This link joins a robot's forearm roll to its wrist, and holds the wrist from one side. The datum is the point where the forearm's axis crosses the wrist's.

- Roll drive: its output flange, 130 mm across with an 80 mm spigot, meets the link 182.5 mm back from the datum. Eight M4 screws on a 113 mm circle come from the drive's side. On the same circle, 11.25° from a screw, a 3 mm pin stands 3 mm into the link. The arm is 136 mm across here. A 3 mm band, flush with the arm, closes the joint and laps 3.7 mm over the link's end.
- Wrist drive: its flange, 76 mm across, seats 76 mm to the side of the datum, square to the wrist's axis. Eight M3 screws on a 69 mm circle are put in from outside. A like pin stands on this circle, also 11.25° from a screw.
- The wrist swings 120° either way; its back sweeps 85 mm radius. Its side lies 61.2 mm from the datum and runs 0.8 mm from the link; a PTFE ring, 91.6 to 97.4 mm across, slides on the link and closes this gap.
- A 7.2 mm loom passes inside from drive to drive and is held on the way, under a removable cover. Three M3 screws hold the cover, on a 51 mm circle round the wrist's axis.
- Load: 30 N m tilt and 110 N m torque at the roll flange.
- Wiped with disinfectant.
- 60 a year.

The link has to be hollow, curve round the swinging wrist and end in a flat paddle. Sand casting in A356 gives that shape from simple patterns and cores, and T6 treatment strengthens it. The skin is 4.5 mm thick.

At the roll end an 8 mm web carries the M4 threads, two diameters deep, round an 80 mm bore. Tilt asks 4 × 30 / (8 × 0.113) = 133 N of a screw; torque asks 110 / 0.0565 / 8 = 243 N of grip.

The paddle has a pocket that centres the 76 mm flange. Behind it 5 mm of metal remains, with the M3 heads sunk 2 mm from the outer side. A 38 mm hole lets the loom into the drive.

The loom leaves the hollow neck through a 30 mm opening, and two M3 threads hold its saddle. Only the roll end and the paddle's two sides are milled; the rest is painted.

The part in build123d (millimetres):

```python
"""Forearm link. Link 5: from the forearm's rolling joint to the paddle that carries the wrist."""

import math
from dataclasses import dataclass, replace
from functools import cache
from build123d import *

LIMB = 400
ARM_R = 68  # round ends of the links
BAND_GAP, BAND_T = 35, 3  # between two links at a rolling joint, and the band that closes it
NECK = (LIMB - BAND_GAP) / 2  # from a bending axis to its link's rolling end
LINK_WALL = 4.5
COVE_R = 2.5
PADDLE_Y, PADDLE_R = 62, 49
FOREARM_ROWS = [
    (NECK, -68, NECK, 68, 68), (154, -66, 164, 68, 67), (132, -49, 144, 70, 64), (114, -6, 122, 74, 56),
    (96, 35, 100, 80, 46), (75, 58, 74, 87, 41), (60, 65, 44, 93, 43), (54, 66.5, 8, 95, 47),
    (51, 66, -28, 92, 49), (49.8, 65, -46, 83, 49), (49.2, 63.6, -49, 72, 49), (PADDLE_R, PADDLE_Y, -PADDLE_R, PADDLE_Y, PADDLE_R)]
FLIP = Rot(180, 0, 0)


def tan(degrees):
    return math.tan(math.radians(degrees))


def polar(r, degrees):
    return r * math.cos(math.radians(degrees)), r * math.sin(math.radians(degrees))


def frame(origin, x, z):
    return Plane(origin, x_dir=x, z_dir=z).location


def blend(rows, steps, count):
    """Rows at even steps, on curves that pass through the given ones and never overshoot them."""
    rates = [[(v - u) / h for u, v in zip(a, b)] for a, b, h in zip(rows, rows[1:], steps)]
    slopes = [rates[0], *([2 * p * q / (p + q) if p * q > 0 else 0 for p, q in zip(a, b)] for a, b in zip(rates, rates[1:])), rates[-1]]
    out = []
    for i in range(count):
        s, k = i * sum(steps) / (count - 1), 0
        while k < len(steps) - 1 and s > steps[k]:
            s, k = s - steps[k], k + 1
        t, h = s / steps[k], steps[k]
        out.append([(1 + 2 * t) * (1 - t) ** 2 * a + t * (1 - t) ** 2 * h * p + t * t * (3 - 2 * t) * b + t * t * (t - 1) * h * q
                    for a, b, p, q in zip(rows[k], rows[k + 1], slopes[k], slopes[k + 1])])
    return out


def inward(points, wall):
    """A line of (u, v) points moved by wall to its left; the two ends move square to their own segments."""
    out = []
    for k, (u, v) in enumerate(points):
        (u0, v0), (u1, v1) = points[max(k - 1, 0)], points[min(k + 1, len(points) - 1)]
        run = math.hypot(u1 - u0, v1 - v0)
        out.append((u - wall * (v1 - v0) / run, v + wall * (u1 - u0) / run))
    return out


def halfspace(plane, size=1500):
    """All that lies on the side to which the plane looks."""
    return plane.location * Solid.make_box(size, size, size, Plane((-size / 2, -size / 2, 0)))


def rod(r, z0, z1, at=Location()):
    return at * Solid.make_cylinder(r, abs(z1 - z0), Plane((0, 0, min(z0, z1))))


BOND = 0.025
PITCH = {2.5: 0.45, 3: 0.5, 4: 0.7, 5: 0.8, 6: 1, 8: 1.25, 10: 1.5, 12: 1.75}
CLEAR = {2.5: 2.9, 3: 3.4, 4: 4.5, 5: 5.5, 6: 6.6, 8: 9, 10: 11, 12: 13.5}
DOWEL_D = 3
DOWEL_OUT = 3


@dataclass(frozen=True)
class Holes:
    """Like holes. Each place is a mouth, with z pointing out of the metal."""
    places: tuple
    d: float
    depth: float
    kind: str = "drill"  # or "tap", "ream"
    blind: bool = False
    sink: tuple = None  # a counterbore's diameter and depth
    cone: float = 0  # a countersink's diameter

    @property
    def drill_d(self):
        size = self.d - {"tap": PITCH.get(self.d), "ream": 0.2}.get(self.kind, 0)
        return round(size + 0.001, 1) if size > 2.5 else round(size, 2)

    @property
    def drill_depth(self):
        return self.depth + self.blind * {"tap": 2 * PITCH.get(self.d, 0), "ream": 1}.get(self.kind, 0)

    @property
    def seats(self):
        """Where the screws' heads bear."""
        return [p * Pos(0, 0, -self.sink[1] if self.sink else 0) for p in self.places]


def ring_of(r, count, z, start=0.0, up=True, at=Location()):
    return tuple(at * Pos(*polar(r, start + 360 * k / count), z) * (Location() if up else FLIP) for k in range(count))


def spots(points, z, up=True, at=Location()):
    return tuple(at * Pos(x, y, z) * (Location() if up else FLIP) for x, y in points)


def drill(*families, over=0.0):
    """Cuts families of holes from the part that is being built; over: how far they begin above their mouths."""
    for h in families:
        r, core = h.d / 2, h.drill_d / 2
        mouth = [(h.sink[0] / 2, over), (h.sink[0] / 2, -h.sink[1]), (r, -h.sink[1])] if h.sink else [(h.cone / 2, over), (r, r - h.cone / 2)] if h.cone else [(r, over)]
        line = [(0, over), *mouth, (r, -h.depth)]
        if h.blind and core < r:
            line += [(core, -h.depth), (core, -h.drill_depth)]
        line.append((0, -h.drill_depth - h.blind * core * tan(31)))
        cutter = Solid.revolve(Face(Wire.make_polygon([(u, 0, v) for u, v in line])), 360, Axis.Z)
        add([p * cutter for p in h.places], mode=Mode.SUBTRACT)


def chamfered(outline):
    """An outline of (r, z) and (r, z, chamfer) corners as plain points."""
    points = []
    for before, corner, after in zip(outline[-1:] + outline[:-1], outline, outline[1:] + outline[:1]):
        size = corner[2] if len(corner) > 2 else 0
        for other in (before, after) if size else (corner,):
            share = size / math.dist(corner[:2], other[:2]) if size else 0
            points.append(tuple(round(c + (o - c) * share, 4) for c, o in zip(corner[:2], other[:2])))
    return [p for p, q in zip(points, points[1:] + points[:1]) if p != q]


def turned(outline, *holes):
    """A piece revolved about Z, with its holes."""
    with BuildPart() as piece:
        with BuildSketch(Plane.XZ):
            Polygon(*chamfered(outline), align=None)
        revolve(axis=Axis.Z)
        drill(*holes)
    return piece.part


def sleeve(r0, r1, z0, z1, edge=0.0):
    return [(r0, z0, edge if r0 else 0), (r1, z0, edge), (r1, z1, edge), (r0, z1, edge if r0 else 0)]


def limb(rows, wall=0.0, count=26):
    """A smooth link through oval sections that fan round its throat; with wall, the room inside it."""
    steps = [(math.dist(a[:2], b[:2]) + math.dist(a[2:4], b[2:4])) / 2 for a, b in zip(rows, rows[1:])]
    fine = blend(rows, steps, count)
    inner, outer = [r[:2] for r in fine], [r[2:4] for r in fine]
    if wall:
        hand = math.copysign(1, rows[0][1])
        inner, outer = inward(inner, hand * wall), inward(outer, -hand * wall)
        inner[0], outer[0] = (rows[0][0], rows[0][1] - hand * wall), (rows[0][2], rows[0][3] + hand * wall)
        inner[-1], outer[-1] = (rows[-1][0] - wall, rows[-1][1]), (rows[-1][2] + wall, rows[-1][3])
    sections = []
    for a, b, row in zip(inner, outer, fine):
        middle, half = (Vector(*a) + Vector(*b)) / 2, (Vector(*a) - Vector(*b)) / 2
        points = [middle + half * c + Vector(0, 0, (row[4] - wall) * s) for c, s in (polar(1, 22.5 * k) for k in range(17))]
        ways = [(Vector(0, 0, (row[4] - wall) * c) - half * s) * (math.pi / 8) for c, s in (polar(1, 22.5 * k) for k in range(17))]
        sections.append(Wire([Edge.make_spline(points[a:b + 1], [ways[a], ways[b]], parameters=list(range(b - a + 1)), scale=False) for a, b in ((0, 4), (4, 8), (8, 12), (12, 16))]))
    return Solid.make_loft(sections)


@cache
def forearm_skin(wall=0.0):
    return limb(FOREARM_ROWS, wall)


CAP_T = 3
SHIM_T = 0.2  # friction shims from cup to sensor to flange to link, and the shim that sets the rotor's end play
TUBE_SEAL_T = 3
WAVE_COLLAR = 2.5
ROTOR_SEAL_T = 4
ROTOR_SEAL_SET = 0.4
WAVE_HUB = 5
LEDGE_T = 0.8
THIN_BUSH = (3.2, 4.5)
THICK_BUSH = (4.6, 6)
STANDOFF_L = 5
MAGNET_T = 2
MAGNET_GAP = 1.3
RING_LIP = 0.8
RING_SHIM_T = 0.7
BOARD_T = 1.6
CLAMP_POST_L = 10
LOOM_CLAMP_EAR = 3
BOLTS = 8
STAGGER, DOWEL_AT = 180 / BOLTS, 90 / BOLTS  # degrees from the first bolt
ROLL_SPIGOT_R = 40


@dataclass(frozen=True)
class Drive:
    """One size of joint drive. The defaults are those of axes 1 and 2."""
    name: str = "Large"
    frame: str = "Large"  # the size whose output flange, sensor, hub, bearings and clamp ring it shares
    rated: int = 140
    peak: int = 176
    ratio: int = 160
    screw: float = 4  # output flange, mounting flange
    light_screw: float = 3  # clamp ring, cap, wave generator
    rim_r: float = 50  # output flange
    rim_t: float = 9
    face_z: float = -SHIM_T  # under the link's friction shim
    link_bolt_r: float = 46
    well_r: float = 29.5
    web_z: float = -9  # the back of the flange's web
    boss_r: float = 33
    hub_bolt_r: float = 25
    sensor_plate: float = 4
    neck: tuple = (11, 6)  # the sensor's measuring tube: radius, length
    cup_bore_r: float = 10
    bearing: tuple = (30, 45, 13, 37.1)  # crossed rollers: bore radius, outer radius, width, rollers' radius
    bearing_z: float = -16
    seal: tuple = (40, 4)  # outer radius, width
    clamp_r: float = 52.5
    clamp_t: float = 5
    clamp_bolt_r: float = 48.5
    mount_z: float = -BAND_GAP
    mount_t: float = 6
    mount_r: float = 61.5
    mount_bolt_r: float = 56.5
    pilot_r: float = 50
    shell_r: float = 46
    floor_z: float = -36
    ledge_r: float = 41.8
    cup_r: float = 31.75
    cup_z: float = -28  # the flexspline's boss on the sensor
    cup_boss: tuple = (20, 5)  # radius, thickness
    cup_screw: float = 5
    cup_bolt_r: float = 15
    gear_l: float = 32
    gear_r: float = 42.5
    gear_t: float = 10
    gear_screw: float = 4
    gear_bolt_r: float = 37.5
    gear_grip: float = 6  # thread engaged in the motor housing
    wave_t: float = 3
    wave_bolt_r: float = 12
    front_bearing: tuple = (15, 18.5, 4)  # 6706
    wall_t: float = 10.5  # between gear and motor
    stator_r: float = 42.5
    gap_r: float = 31.5
    rotor_r: float = 25.5
    stack: float = 13
    overhang: float = 5.5  # end windings
    stator_rim: float = 2.2
    motor_r: float = 48.5
    cap_bolt_r: float = 45.5
    brake_r: float = 34
    brake_t: float = 10
    disc_r: float = 31
    lead_r: float = 37
    lead_d: float = 2
    bush: tuple = THICK_BUSH

    well_z = property(lambda d: d.face_z - d.screw)
    hub_z = property(lambda d: d.web_z - SHIM_T - d.sensor_plate)
    gauge_hole_r = property(lambda d: d.neck[0] + 2.5)
    bearing_back = property(lambda d: d.bearing_z - d.bearing[2])
    hub_back = property(lambda d: d.cup_z - d.cup_boss[1] + 1.5)
    gear_back = property(lambda d: d.cup_z - d.gear_l)
    shaft_z = property(lambda d: d.gear_back - WAVE_HUB)
    rotor_seal_z = property(lambda d: d.gear_back - ROTOR_SEAL_SET)
    front_bearing_z = property(lambda d: d.rotor_seal_z - ROTOR_SEAL_T - LEDGE_T - d.front_bearing[2])
    wall_back = property(lambda d: d.gear_back - d.wall_t)
    stack_z = property(lambda d: d.wall_back - 1 - d.overhang)
    winding_back = property(lambda d: d.stack_z - d.stack - d.overhang)
    brake_back = property(lambda d: d.winding_back - 1 - d.brake_t)
    cap_back = property(lambda d: d.brake_back - CAP_T)
    board_z = property(lambda d: d.cap_back - STANDOFF_L)
    rear_bearing_z = property(lambda d: d.cap_back + 1 + SHIM_T)
    seal_floor = property(lambda d: d.shaft_z - WAVE_COLLAR - 0.2 - TUBE_SEAL_T)
    magnet_z = property(lambda d: d.board_z + MAGNET_GAP)
    board_top = property(lambda d: d.board_z - BOARD_T)
    ring_z = property(lambda d: d.board_top - MAGNET_GAP - MAGNET_T)
    tube_back = property(lambda d: d.ring_z + RING_LIP + RING_SHIM_T)
    tube_length = property(lambda d: d.well_z - d.tube_back)
    clamp_z = property(lambda d: d.board_top - CLAMP_POST_L - LOOM_CLAMP_EAR)


LARGE = Drive()
SMALL = Drive(
    name="Small", frame="Small", rated=20, peak=40, ratio=120, screw=3, light_screw=2.5,
    rim_r=38, rim_t=6, face_z=0, link_bolt_r=34.5, well_r=20.2, web_z=-6, boss_r=22.5, hub_bolt_r=17, sensor_plate=3, neck=(7.5, 5.5), cup_bore_r=7.25,
    bearing=(20, 32.5, 10, 26), bearing_z=-12, seal=(28, 3), clamp_r=39, clamp_t=4, clamp_bolt_r=35.5,
    mount_z=-31, mount_t=5, mount_r=45.5, mount_bolt_r=42.5, pilot_r=35, shell_r=33, floor_z=-26, ledge_r=30,
    cup_r=21.6, cup_z=-21, cup_boss=(13.6, 4), cup_screw=3, cup_bolt_r=9.75, gear_l=13, gear_r=30, gear_t=5, gear_screw=3, gear_bolt_r=27, gear_grip=4,
    wave_t=2, wave_bolt_r=10.25, front_bearing=(12.5, 16, 4), wall_t=5.5,
    stator_r=25, gap_r=17.5, rotor_r=13, stack=8, overhang=4, stator_rim=1.6, motor_r=30.5, cap_bolt_r=27.7,
    brake_r=24, brake_t=8, disc_r=20.5, lead_r=22.3, lead_d=1.1, bush=THIN_BUSH)
ROLLING = replace(LARGE, name="Rolling", rim_r=ARM_R - BAND_T - 2 * BOND, link_bolt_r=LARGE.mount_bolt_r)
ROLL_PORT = frame((NECK, 0, 0), (0, -1, 0), (1, 0, 0))
PADDLE_SEAT_Y = 76
PADDLE_PORT = frame((0, PADDLE_SEAT_Y, 0), (1, 0, 0), (0, -1, 0))
WEB_T, WEB_HOLE_R, BAND_LAP = 8, ROLL_SPIGOT_R - 2, 4  # the wall that takes the output flange in links 1, 3 and 5, and its hole as cast
PADDLE_HOLE_R, PADDLE_MOUTH_R, PADDLE_MOUTH_L = 19, 41, 8.5
RIM_T = 6


@dataclass(frozen=True)
class Hatch:
    """The face that a cover sits on: its plane, the two circles (u, radius) round its opening, its screws, and the height of their seats."""
    plane: Plane
    circles: tuple
    screws: tuple
    grip: float = 4.5


def slanted(y, slope, side):
    return Plane((0, y, 0), x_dir=(*polar(1, slope), 0), z_dir=(*polar(1, slope + 90 * side), 0))


PADDLE_HATCH = Hatch(slanted(81, 0, 1), ((0, 39.5), (54, 23)), ((-25.5, 0), (18, 18), (18, -18)), grip=5.5)  # its screws end 1 short of the output flange
NECK_HOLE = (60, 15)  # where the cable leaves link 5's neck for its paddle


def hatch_holes(hatch, depth=RIM_T + 3):
    return Holes(spots(hatch.screws, 0, at=hatch.plane.location), 3, depth, "tap")


def socket_dowel(port, d):
    return Holes(ring_of(d.link_bolt_r, 1, 0, -DOWEL_AT, at=port), DOWEL_D + 0.1, DOWEL_OUT + 0.5, blind=True)


WEB_TAPS = Holes(ring_of(ROLLING.link_bolt_r, BOLTS, 0, STAGGER, at=ROLL_PORT), ROLLING.screw, WEB_T, "tap")


def rolling_end():
    """The end of links 1, 3 and 5: the bore and the threads for the output flange, and a rebate for the band."""
    bore = [(0, 1), (ROLL_SPIGOT_R + 0.5, 1), (ROLL_SPIGOT_R + 0.5, 0), (ROLL_SPIGOT_R, -0.5), (ROLL_SPIGOT_R, -WEB_T - 0.5), (0, -WEB_T - 0.5)]
    add([ROLL_PORT * turned(outline) for outline in (bore, sleeve(ROLLING.rim_r, ARM_R + 4, -BAND_LAP, 1))], mode=Mode.SUBTRACT)
    drill(WEB_TAPS, socket_dowel(ROLL_PORT, ROLLING))


def roll_web():
    return ROLL_PORT * turned(sleeve(WEB_HOLE_R, ARM_R + 2, -WEB_T, 1))


def coved(room, *places):
    """Rounds the corners where a room's lofted wall meets the flat faces at these places."""
    for place in places:
        walls = [edge for face in room.faces().filter_by(GeomType.BSPLINE) for edge in face.edges()]
        room = room.solid().fillet(COVE_R, [edge for edge in walls if all(abs(Plane(place).to_local_coords(edge @ t).Z) < 0.01 for t in (0.2, 0.8))])
    return room


def behind(port, depth):
    return port * Pos(0, 0, -depth)


PADDLE_T = PADDLE_HATCH.plane.origin.Y - PADDLE_SEAT_Y
PADDLE_SCREWS = Holes(ring_of(SMALL.link_bolt_r, BOLTS, -PADDLE_T, STAGGER, up=False, at=PADDLE_PORT), CLEAR[3], PADDLE_T, sink=(6, 2))
PADDLE_TAPS = hatch_holes(PADDLE_HATCH, PADDLE_T)
SADDLE_PLACE = PADDLE_HATCH.plane.location * Pos(40, 0, 0)
SADDLE_T = 0.8
SADDLE_EAR = 11.5
SADDLE_HOLES = Holes(spots([(0, s * SADDLE_EAR) for s in (1, -1)], SADDLE_T), CLEAR[3], SADDLE_T)
SADDLE_TAPS = Holes(tuple(SADDLE_PLACE * p * Pos(0, 0, -SADDLE_T) for p in SADDLE_HOLES.places), 3, 6, "tap", True)


@cache
def forearm_room():
    """The hollow of link 5, through its flat neck to the cover."""
    u, r = NECK_HOLE
    room = forearm_skin(LINK_WALL).cut(halfspace(PADDLE_HATCH.plane.offset(-PADDLE_T), 600)).cut(rod(PADDLE_R - 1, -20, 20, PADDLE_PORT), roll_web())
    return coved(room, behind(ROLL_PORT, WEB_T)).fuse(rod(r, -PADDLE_T - 3, 1, PADDLE_HATCH.plane.location * Pos(u, 0, 0)))


def paddle_pocket():
    depth, fit = PADDLE_SEAT_Y - PADDLE_Y, SMALL.rim_r
    return [(0, 0), (fit, 0), (fit, depth - PADDLE_MOUTH_L - 0.5), (fit + 0.5, depth - PADDLE_MOUTH_L), (PADDLE_MOUTH_R, depth - PADDLE_MOUTH_L), (PADDLE_MOUTH_R, depth), (0, depth)]


with BuildPart() as link:
    add(forearm_skin())
    add(halfspace(PADDLE_HATCH.plane, 600), mode=Mode.SUBTRACT)
    add(forearm_room(), mode=Mode.SUBTRACT)
    add([PADDLE_PORT * turned(paddle_pocket()), rod(PADDLE_HOLE_R, -PADDLE_T, 0, PADDLE_PORT)], mode=Mode.SUBTRACT)
    rolling_end()
    drill(PADDLE_SCREWS, PADDLE_TAPS, SADDLE_TAPS, socket_dowel(PADDLE_PORT, SMALL))

result = link.part
```
